A patrol robot's frame needs a lengthwise member along the top of each side. One shape should serve left and right. Positions run from its front end.

- Three posts, 30 mm square, meet it from below at 15, 340 and 640 mm. The frame ends at 655 mm.
- Cross members 30 mm high meet its inner side, level with its top and bottom, at 45, 225 and 640 mm. Posts and cross members are of mild steel.
- The electronics tray stands on it by M5 studs 12 mm long, from above, at 285 and 585 mm on the centreline.
- On the left only, a service panel is held to the outer side by M5 screws at 435 and 515 mm, at mid-height.
- When somebody leans on the mast, the cross members at 45 and 225 mm load it with 350 N together.
- It sits inside the body, in damp air.
- 240 are needed a year.

The neighbours leave a height of 30 mm, so I take square tube of 30 × 30 × 2 in S235, which welds to the steel posts without special care. It is sawn square to 655 mm. Bare S235 would rust in the damp air, so the frame is painted once it is welded, and the rivet nuts are set after that.

With all 350 N at the cross member at 225 mm, between posts 325 mm apart, the moment is 350 × 210 × 115 / 325 = 26,000 Nmm. Over a section modulus of about 1,860 mm³ that is 14 MPa, so 2 mm of wall is ample.

A 2 mm wall is too thin for an M5 thread. The tube gets 7 mm holes for rivet nuts instead: two in the top face for the tray and two in one side face for the service panel. Both rails are drilled alike. On the right one the side holes face inward and stay empty, which costs less than a second part number.

CAD program (CadQuery, mm):

```python
"""Top rail. It lies along z with its origin at mid-length: the front end is at z = -327.5, the top face looks along +x, and the left rail's outer side along +y."""

import cadquery as cq

RIVET_NUT_D = 7

TUBE = 30
TUBE_WALL = 2
FRAME_FRONT = -135
FRAME_REAR = 520
RAIL_L = FRAME_REAR - FRAME_FRONT
MOUNT_Y = (150, 450)
SERVICE_Y = (300, 380)

RAIL_Y = (FRAME_FRONT + FRAME_REAR) / 2
MOUNT_HOLES, SERVICE_HOLES = ([y - RAIL_Y for y in row] for row in (MOUNT_Y, SERVICE_Y))


def square_tube(length):
    bore = TUBE - 2 * TUBE_WALL
    outside = cq.Workplane("XY").box(TUBE, TUBE, length).edges("|Z").fillet(1.5 * TUBE_WALL)
    inside = cq.Workplane("XY").box(bore, bore, length).edges("|Z").fillet(TUBE_WALL / 2)
    return outside.cut(inside)


def nut_holes(face, heights):
    plane = cq.Plane(origin=face * (TUBE / 2), xDir=(0, 0, 1), normal=face)
    return (
        cq.Workplane(plane)
        .pushPoints([(z, 0) for z in heights])
        .circle(RIVET_NUT_D / 2)
        .extrude(-TUBE_WALL)
    )


def make_top_rail():
    return (
        square_tube(RAIL_L)
        .cut(nut_holes(cq.Vector(1, 0, 0), MOUNT_HOLES))
        .cut(nut_holes(cq.Vector(0, 1, 0), SERVICE_HOLES))
    )


result = make_top_rail()
```
